- Passes a push from outside a fuse monitor's box to a small switch on its circuit board, to test the fault alarm. It is pressed with a pen, possibly a metal one; a hand laid on the box must not work it.
- Datum: the board's front face, on the switch's axis; heights run forward.
- Switch: plunger top at 2.5 mm, free at rest. The switch stays within an 8 mm circle. The board round it is clear of parts out to 12 mm diameter and may take a push.
- Lid: inner face at 9.9 mm, outer face at 12.4 mm. Its hole is 5.2 mm across, countersunk to 7.2 mm at the front. The button goes in from behind and must not fall out.
- Working travel of the button, from rest: 0.4 mm. A hard push must not crush the switch.
- Nearest neighbour: a light pipe 10 mm to one side, 4.7 mm across its collar.
- The board is live, fed from 500 V AC. Indoors, 40 °C around the box.
- 20,000 a year.

The pen may be metal and the switch is live, so the button is a closed cap of insulating plastic. I mould it in PC-ABS V0, a flame-retardant grade, because it sits over a mains-fed board.

- **Head:** 4.8 mm at its root, which leaves 0.2 mm all round in the hole. Its edge ends 1.3 mm behind the lid's face, out of a flat hand's way. Its face is dished by 0.3 mm.
- **Shoulder:** 10.6 mm across, too wide for the 5.2 mm hole, so lid and board keep the button captive without a clip.
- **Pin:** its 2.2 mm tip rests 0.2 mm off the plunger. The 0.4 mm travel therefore presses the switch by 0.2 mm.
- **Skirt:** it stands 0.5 mm off the board and lands there on a hard push, with the switch pressed only 0.3 mm. It also lengthens the way from the board to the hole: 9.4 mm up the skirt and 2.7 mm across the shoulder, about 12 mm.

The skirt is 1.3 mm thick and the disc round the head 1.5 mm, so these two cool at a similar rate; the middle is thicker. Skirt, pin and head taper to leave the mould.

The part in CadQuery (millimetres):

```python
"""Test button. Insulates the live switch from what presses it; it is captive between switch and lid, and its skirt takes a hard push.

z runs forward on the switch's axis; the board's front face lies at z = 144.6, not at 0.
"""

import cadquery as cq

PLAY = 0.2
PCB_T = 1.6
BOX_HALF = 50
BOX_Y = (-84, 1)
BOX_SEAM = 135
BOX_ROWS = [(BOX_SEAM, BOX_HALF, *BOX_Y), (145, 49.7, -82.2, -2.6), (154.5, 49.3, -78.2, -8.2)]
BOARD_Z = 143
SWITCH_H = 2.5
TEST_TRAVEL = 0.4


ceiling, tip, skirt = BOX_ROWS[-1][0], BOARD_Z + PCB_T + SWITCH_H + PLAY, BOARD_Z + PCB_T + TEST_TRAVEL + 0.1
button = (
    cq.Workplane("XZ")
    .polyline([(0, tip), (1.1, tip), (1.2, ceiling - 1.5), (4, ceiling - 1.5), (4.2, skirt), (5.5, skirt), (5.3, ceiling),
               (2.4, ceiling), (2.3, ceiling + 1.2), (0, ceiling + 0.9)])
    .close()
    .revolve(360, (0, 0, 0), (0, 1, 0))
)

result = button
```
